On each side of a track sprocket, a drum supports the rubber belt so that it doesn't sag beside the teeth. The vehicle is a crawler that works in silt and sea water.

- Belt: its inner face must lie at radius 55, level with the sprocket's rim.
- Sprocket: 23 mm wide, with three M5 threads on a radius of 24, evenly spaced, the first 60 degrees from the key. Drums on both faces share these through threads.
- Shaft: 12 mm, with a key 4 wide whose top stands 7.5 from the axis. Sprocket and drums go on as one unit, so a drum must pass the key.
- From the sprocket's face to the next part there are 23 mm, fasteners included.
- The sprocket carries the torque, up to 10 N m; the drum carries only the belt's pressure.
- 160 a year.

With no torque to carry, the drum can be plastic. HDPE is light, takes up almost no water and is kind to the belt. It is a plain disc turned from bar, 110 mm across.

It is 16 mm wide. With the 5 mm head of an M5 screw that makes 21, which leaves 2 mm to the next part. The outer rim has a 1 mm chamfer, so the belt meets no sharp edge; the face against the sprocket stays square, so the two rims form one surface.

Three 5.5 mm holes take M5 x 25 screws. They reach 9 mm into the sprocket, and the screws from the other side do the same, so they don't meet within its 23 mm.

The bore is 12.2, which leaves 0.1 mm all round the shaft. It does the centring, because the sprocket's face is flat and the screws have 0.25 mm of play all round in their holes. The screws are therefore tightened with a 12 mm pin through the sprocket and both drums; otherwise a drum can sit too far off centre for the unit to slide onto the shaft. A slot 5 wide, reaching 7.8 from the axis, passes over the key with 0.3 mm above it.

CAD program (FreeCAD, mm):

```python
"""Drum."""

import math
import FreeCAD as App
import Part
from FreeCAD import Vector

CLEAR = {2: 2.4, 3: 3.4, 4: 4.5, 5: 5.5, 6: 6.6, 8: 9}
SPROCKET_R = 55
RIM_W = 16
DRUM_SCREW_R = 24
SHAFT_D = 12
KEY_W = 4
KEYWAY = 7.8


def polar(radius, count, start=0):
    return [(radius * math.cos(a), radius * math.sin(a)) for a in (math.radians(start + 360 * k / count) for k in range(count))]


def level(points, z):
    return [Vector(x, y, z) for x, y in points]


def holes(shape, places, diameter, depth):
    for place in places:
        shape = shape.cut(Part.makeCylinder(diameter / 2, depth, place - Vector(0, 0, depth)))
    return shape


def half_section(points):
    """The section of a round piece from (diameter, z) corners."""
    corners = [Vector(d / 2, 0, z) for d, z in points]
    return Part.Face(Part.makePolygon(corners + corners[:1]))


DRUM_SCREWS = polar(DRUM_SCREW_R, 3, 60)
DRUM_SECTION = [(SHAFT_D + 0.2, 0), (2 * SPROCKET_R, 0), (2 * SPROCKET_R, RIM_W - 1), (2 * SPROCKET_R - 2, RIM_W), (SHAFT_D + 0.2, RIM_W)]

drum = half_section(DRUM_SECTION).revolve(Vector(0, 0, 0), Vector(0, 0, 1), 360)
drum = holes(drum, level(DRUM_SCREWS, RIM_W), CLEAR[5], RIM_W)
drum = drum.cut(Part.makeBox(KEYWAY, KEY_W + 1, RIM_W, Vector(0, -(KEY_W + 1) / 2, 0)))  # passes over the key

result = drum.removeSplitter()
Part.show(result)
```
